A toy robot's eyes are LEDs on a board behind a dark, see-through face, and each should show as one crisp round spot about 4.5 mm across, with no glow around it or between them. The part wanted here fills the space between board and face. From the board's front, with its centre as origin: the LEDs sit 22.5 mm either side; the face's curved inner surface is 9.6 mm ahead there, and 9.2 mm at 26.8 mm out. A wall behind the face has 9 mm holes on the same axes. Two posts, 12 mm either side, end 1.3 mm ahead of the board and take 2.2 mm screws that come through it. The board is 56 x 11 mm, with soldered leads standing proud in its middle 5 mm. One goes into each of 200,000 toys a year.

Stray light is the enemy, so the part is opaque black ABS: a flat plate with two tubes. The plate is 1.3 mm thick, which fills the gap between board and posts, so the board's own two screws clamp it. At 57 x 12 mm it reaches past the board's edges all round.

Each tube runs 9 mm forward, to 0.2 mm short of the face at its outer edge, where the curve comes closest. It is 8.3 mm across at the tip and passes through the 9 mm hole with room to spare.

Inside, a bore of about 6 mm gives the LEDs room. The last 1.1 mm closes to 4.5 mm, and that lip draws the edge of the eye. A 12 x 7 mm window in the plate clears the solder joints.

Everything draws along the tubes, so a plain two-part mould makes it without slides.

The part in CadQuery (millimetres):

```python
"""Eye mask. Its back, which the eye board lies on, is at z = 0; the tubes point to +z.

FACE_Y, EYE_BOARD_Y, HEAD_Z, EYE_Z and face_depth() are in the toy's own axes: y to the rear, z up.
"""

import math
import cadquery as cq

SIDE_DRAFT = 1  # degrees; the tubes and their bores
CLEAR_D = 2.5
HEAD_Z = 97
FACE_Y, FACE_R_ACROSS, FACE_R_UP, FACE_T = -29.2, 250, 130, 1.6  # the face is crowned both ways
EYE_X, EYE_Z, EYE_D = 22.5, 98, 4.5
EYE_TUBE_D, EYE_BORE, EYE_SCREW_X, MASK_T, MASK_H = 8.6, 6, 12, 1.3, 12
EYE_BOARD_Y, EYE_BOARD = -17, (56, 11, 0.8)


def slope(degrees):
    return math.tan(math.radians(degrees))


def pin(tip, root, d, draft):
    """A round boss or core pin, d across at its tip and wider toward its root."""
    way = cq.Vector(root) - cq.Vector(tip)
    return cq.Solid.makeCone(
        d / 2, d / 2 + way.Length * slope(draft), way.Length, cq.Vector(tip), way
    )


def face_depth(x, z):
    return FACE_Y + x * x / (2 * FACE_R_ACROSS) + (z - HEAD_Z) ** 2 / (2 * FACE_R_UP)


reach = EYE_BOARD_Y - face_depth(EYE_X + EYE_TUBE_D / 2, EYE_Z) - FACE_T - 0.2

# room for the solder joints
window = cq.Workplane("XY").rect(12, 7).extrude(MASK_T).edges("|Z").fillet(1.5)

mask = (
    cq.Workplane("XY")
    .rect(EYE_BOARD[0] + 1, MASK_H)
    .extrude(MASK_T)
    .edges("|Z")
    .fillet(3)
    .faces(">Z")
    .workplane(origin=(0, 0, 0))
    .pushPoints([(EYE_SCREW_X, 0), (-EYE_SCREW_X, 0)])
    .hole(CLEAR_D)
    .cut(window)
)
for x in (EYE_X, -EYE_X):
    mask = (
        mask.union(cq.Workplane(obj=pin((x, 0, reach), (x, 0, MASK_T), EYE_TUBE_D - 0.3, SIDE_DRAFT)))
        .cut(cq.Workplane(obj=pin((x, 0, reach - 1.1), (x, 0, 0), EYE_BORE - 0.2, SIDE_DRAFT)))
        .cut(cq.Workplane("XY").center(x, 0).circle(EYE_D / 2).extrude(reach))
    )

result = mask
```
